We have a glass panel to fix over a display, and this part joins it to its plastic seat. Datum is the middle of the glass's upper edge. The glass is 3 mm thick, 338 mm wide above and 272 mm below, 323 mm high, with 4 mm corners, and weighs 0.74 kg. The ABS seat is 3.5 mm deep, and the glass should lie flush.

These openings in the seat must stay free: a 14.25 mm camera hole centred 18 mm down; the display's window, 240 × 137 mm, centred 113 mm down; and 5.5 mm vents, 148, 130 and 116 mm to each side at 22, 200 and 302 mm down. Rain must not get past the edge. Hands press on the glass with up to 250 N. -10 to 50 °C. 100 a year.

Glass and ABS grow differently. Over 30 K the difference is about 8e-5 × 30 × 162 mm = 0.4 mm at the upper and lower edges, so the joint must give. A soft closed-cell foam with adhesive on both faces does that and keeps water out.

It is 0.5 mm thick, which brings the 3 mm glass flush in its 3.5 mm seat. One closed frame is laser cut from sheet. Strips laid end to end would leave four joints for rain.

The outer edge stays 1 mm inside the glass, so no foam shows. The frame is about 8 mm wide. The camera sets that: its hole reaches to 10.9 mm from the glass's edge, and the foam ends at 9 mm. The area is about 10,000 mm², so the glass's 7.3 N hangs on 0.0007 MPa, and a 250 N hand in the middle presses with 0.025 MPa. Near the rim a palm bears on only some 80 mm of the frame, about 640 mm², with 0.4 MPa. That can squash the foam flat for a moment, and the seat behind it then carries the glass.

CAD program (build123d, mm):

```python
"""Glass tape. Foam tape round the glass's edge, drawn flat."""

import math
from build123d import *

GLASS_TOP, GLASS_FOOT, GLASS_HIGH = 169, 136, 323       # the glass's half widths above and below, and its height
TAPE_T = 0.5


def shape(corners):
    """A face in XY through corners (u, v) or (u, v, radius)."""
    points, path = [Vector(*corner[:2]) for corner in corners], []
    for k, corner in enumerate(corners):
        here = points[k]
        if len(corner) < 3:
            path.append((here, None, here))
            continue
        back, on = (points[k - 1] - here).normalized(), (points[(k + 1) % len(points)] - here).normalized()
        half = math.acos(back.dot(on)) / 2
        leg, middle = corner[2] / math.tan(half), (back + on).normalized() * (corner[2] / math.sin(half) - corner[2])
        path.append((here + back * leg, here + middle, here + on * leg))
    edges = []
    for (start, middle, end), following in zip(path, path[1:] + path[:1]):
        if middle is not None:
            edges.append(Edge.make_three_point_arc(start, middle, end))
        if (following[0] - end).length > 1e-6:
            edges.append(Edge.make_line(end, following[0]))
    face = Face(Wire(edges))
    return face if face.normal_at().Z > 0 else -face


def mirrored(corners):
    """The whole outline from its half at +x."""
    return [*corners, *[(-x, *rest) for x, *rest in reversed(corners) if x]]


def glass_outline(grow):
    return shape(mirrored([(GLASS_FOOT + grow, -GLASS_HIGH - grow, 4 + grow), (GLASS_TOP + grow, grow, 4 + grow)]))


with BuildPart() as tape:
    extrude(glass_outline(-1), TAPE_T)
    extrude(shape(mirrored([(GLASS_FOOT - 9, -GLASS_HIGH + 9, 3), (GLASS_TOP - 10, -9, 3)])), TAPE_T, mode=Mode.SUBTRACT)

result = tape.part
```
